- 400 plates a year close the supply opening of a painting robot's base and carry its connections.
- Datum: centre of the opening, seen from outside, x to the right, y away from the wall.
- Base: opening 184 × 54 mm in a milled face at least 235 mm wide, from y = −68 to 49. Eight M6 threads at x = ±36 and ±102, y = ±37, under a 1.2 mm gasket.
- Power socket: barrel Ø44.5, M4 screws on a 48 mm square; its plug's nut is Ø60.5.
- Encoder socket: barrel Ø31.8, M4 screws on a 36 mm square; plug nut Ø47.8.
- Purge inlet, battery holder and exhaust: each M20 × 1.5 with a 24 mm hexagon; the exhaust's body is Ø34.
- An M6 earth lug on the inside.
- Air at up to 3 kPa inside; solvent and overspray outside.

Everything has to sit within a 184 × 54 mm opening and still leave room for the plugs. I set the power socket at x = −60 and the encoder socket at x = −4. The 56 mm between them leaves nearly 2 mm between the two coupling nuts. The three M20 fittings form a triangle at (36, 13), (58, −14) and (80, 13), which clears the Ø34 exhaust.

The load is small: the gasket is a 5 mm band along the plate's rim, and 3 kPa on the 214 × 82 mm inside it is 53 N. The threads set the thickness. At 6 mm, M20 × 1.5 has four turns and the M4 socket screws need no nuts.

The plate is 224 × 92 mm with 10 mm corners, laser-cut from S235, then drilled and tapped. Tumbling breaks the edges before painting. The steel stays bare under the earth lug and the sockets' flanges, so that the bond conducts.

CAD program (FreeCAD, mm):

```python
"""Entry plate."""

import FreeCAD as App
import Part
from FreeCAD import Vector

CLEAR = {3: 3.4, 4: 4.5, 5: 5.5, 6: 6.6, 8: 9, 10: 11, 12: 13.5, 16: 17.5}


def both_x(spots):
    return [(s * x, y) for x, y in spots for s in (1, -1)]


def both_y(spots):
    return [(x, s * y) for x, y in spots for s in (1, -1)]


def oblong(x0, x1, y0, y1, r, thick):
    box = Part.makeBox(x1 - x0, y1 - y0, thick, Vector(x0, y0, 0))
    return box.makeFillet(r, [e for e in box.Edges if e.BoundBox.ZLength > thick / 2])


THICK = 6
ENTRY_TAPS = both_x(both_y([(102, 37), (36, 37)]))

POWER_SOCKET, ENCODER_SOCKET = (-60, 44.5, 48), (-4, 31.8, 36)  # x, barrel, square of the screws: flameproof receptacles with MIL-DTL-5015 inserts 28 and 20
SOCKET_TAPS = [(x + u, v) for x, _, square in (POWER_SOCKET, ENCODER_SOCKET) for u, v in both_x(both_y([(square / 2, square / 2)]))]
PORT_TAPS = [(58, -14), (80, 13), (36, 13)]  # purge air in and out, battery
ENTRY_EARTH_TAP = [(30, -17)]  # the plate is bare under its lug and under the sockets' flanges

# diameter, spots
HOLES = [
    (CLEAR[6], ENTRY_TAPS),
    *((d + 0.5, [(x, 0)]) for x, d, _ in (POWER_SOCKET, ENCODER_SOCKET)),
    (4, SOCKET_TAPS),
    (20, PORT_TAPS),
    (6, ENTRY_EARTH_TAP),
]

plate = oblong(-112, 112, -46, 46, 10, THICK)
tools = [Part.makeCylinder(d / 2, THICK + 2, Vector(x, y, -1)) for d, spots in HOLES for x, y in spots]

result = plate.cut(tools)
Part.show(result)
```
